Fifty left-hand shoulder straps a year are needed for an exoskeleton that holds its wearer's trunk upright. Each starts at an M5 screw on the back, 62 mm left of the midline and 445 mm above the hips, passes over the shoulder and down the chest, and ends at the waist, 125 mm left of the midline, where a 25 mm webbing loop with a buckle is sewn on; a 20 mm chest strap is sewn on at the breastbone. The run from screw to waist end is about 570 mm. When both hips drive at full torque the strap pulls with about 225 N, and it lies on the body for hours.

A straight strap would slant outward down the chest and tend to slip off the shoulder. I cut this one on an S instead: straight over the shoulder at 62 mm from the midline, in to 33 mm beside the breastbone, then out to 125 mm at the waist. Because the curve is in the cut, the strap lies flat.

It is padded webbing, 4 mm thick and 62 mm wide over the shoulder and down the chest, and 50 mm wide at the end that takes the loop. Where it slants out to the waist it narrows to about 42 mm, measured square across. 225 N on 42 x 4 mm is only about 1.3 MPa, so comfort sets the width, not strength.

A 5.5 mm hole, 15 mm from the upper end, takes the screw. One line of stitches follows the edge 5 mm in, and cross seams every 35 mm keep the padding in place on the chest.

CAD program (CadQuery, mm):

```python
"""Shoulder strap left. Padded webbing, cut on an S: in toward the breastbone, then out to the waist.
Origin on the midline between the hips; x runs rearward, y up and z to the wearer's left."""

import math
import cadquery as cq

Z = cq.Vector(0, 0, 1)
BACK_Y = 179
BACK_T = 4
STRAP_X, STRAP_Z, STRAP_W, STRAP_T, STRAP_END_X, STRAP_END_W = 62, 445, 62, 4, 125, 50
HEM, STITCH, QUILT = 5, (1, 0.2), 35  # stitch lines: from the edge, width and depth, spacing
CLEAR = {3: 3.4, 4: 4.5, 5: 5.5, 6: 6.6, 8: 9}


def outline(*corners):
    """A closed outline; a corner's third number is its radius."""
    face = cq.Face.makeFromWires(cq.Wire.makePolygon([cq.Vector(x, y, 0) for x, y, _ in corners], close=True))
    for x, y, radius in corners:
        corner = min(face.Vertices(), key=lambda v: (v.Center() - cq.Vector(x, y, 0)).Length)
        face = face.fillet2D(radius, [corner])
    return face.outerWire()


class Strip:
    """Sheet that is folded along parallel lines. Its underside follows the corners (x, y, radius) in XY;
    the material lies to the right of that path, and its width runs along Z. In the blank, x runs along the path and y is Z."""

    def __init__(self, thickness, *corners):
        self.flats, self.bends = [], []
        points = [cq.Vector(*corner[:2], 0) for corner in corners]
        ways = [(b - a).normalized() for a, b in zip(points, points[1:])]
        turns = [math.atan2(b.cross(a).z, a.dot(b)) for a, b in zip(ways, ways[1:])]
        setbacks = [0, *(corner[2] * math.tan(abs(turn) / 2) for corner, turn in zip(corners[1:], turns)), 0]
        run = 0
        for k, way in enumerate(ways):
            length = (points[k + 1] - points[k]).Length - setbacks[k] - setbacks[k + 1]
            start = points[k] + way * setbacks[k]
            self.flats.append((run, run + length, cq.Plane(start - way * run, way, way.cross(Z))))
            run += length
            if k < len(turns):
                radius = corners[k + 1][2]
                inside = radius - thickness if turns[k] > 0 else radius
                # angle, and height of the bend's axis over the underside
                self.bends.append((math.degrees(turns[k]), radius if turns[k] > 0 else -radius))
                run += abs(turns[k]) * (inside + thickness / 2)
        self.length = run

    def fold(self, blank):
        """The folded piece of a flat blank, whose heights are over the underside."""
        lengths = []
        for k, (start, end, plane) in enumerate(self.flats):
            span = cq.Workplane("XY").box(end - start, 999, 99, centered=(False, True, True)).translate((start, 0, 0))
            flat = blank.intersect(span)
            pieces = flat.solids().vals()
            if k < len(self.bends):
                angle, height = self.bends[k]
                axis = cq.Vector(end, 0, height), cq.Vector(end, -angle, height)
                pieces += [cq.Solid.revolve(section, abs(angle), *axis) for section in flat.faces(">X").vals()]
            lengths += [piece.moved(plane.location) for piece in pieces]
        return cq.Workplane(obj=lengths[0].fuse(*lengths[1:], tol=1e-4).clean())


def inset(edge, distance, height):
    """A plate that stays a distance inside the edge."""
    return cq.Workplane(obj=edge).toPending().offset2D(-distance).extrude(height)


def hem(edge, height):
    """The line of stitches along a cloth blank's bound edge."""
    return inset(edge, HEM - STITCH[0] / 2, height).cut(inset(edge, HEM + STITCH[0] / 2, height))


STRAP_Y = BACK_Y - BACK_T - STRAP_T
SHOULDER = Strip(STRAP_T, (STRAP_Y, STRAP_Z - 15), (STRAP_Y, 580, 26), (14, 262, 150), (-115, 127, 22), (-96, 86))
STRAP_SEAMS = range(round(SHOULDER.flats[1][0]) + QUILT // 2, round(SHOULDER.flats[1][1]) - HEM, QUILT)

_, chest, waist, _ = SHOULDER.flats
course = [(0, STRAP_X, STRAP_W, 8), (chest[0] + 25, STRAP_X, STRAP_W, 250), (chest[1] - 25, 33, STRAP_W, 250),
          (waist[0] + 14, 33, STRAP_W, 35), (waist[1] - 6, STRAP_END_X, STRAP_END_W, 15), (SHOULDER.length, STRAP_END_X, STRAP_END_W, 8)]
edge = outline(*[(run, x - width / 2, r) for run, x, width, r in course], *[(run, x + width / 2, r) for run, x, width, r in course[::-1]])
blank = cq.Workplane(obj=edge).toPending().moveTo(15, STRAP_X).circle(CLEAR[5] / 2).extrude(STRAP_T)

stitch_height = STITCH[1] + 1
stitches = (
    cq.Workplane("XY")
    .pushPoints([(run, STRAP_X) for run in STRAP_SEAMS])
    .rect(STITCH[0], 3 * STRAP_W)
    .extrude(stitch_height)
    .intersect(inset(edge, HEM, stitch_height))
    .union(hem(edge, stitch_height))
    .translate((0, 0, STRAP_T - STITCH[1]))
)

strap = SHOULDER.fold(blank).cut(SHOULDER.fold(stitches))

result = strap
```
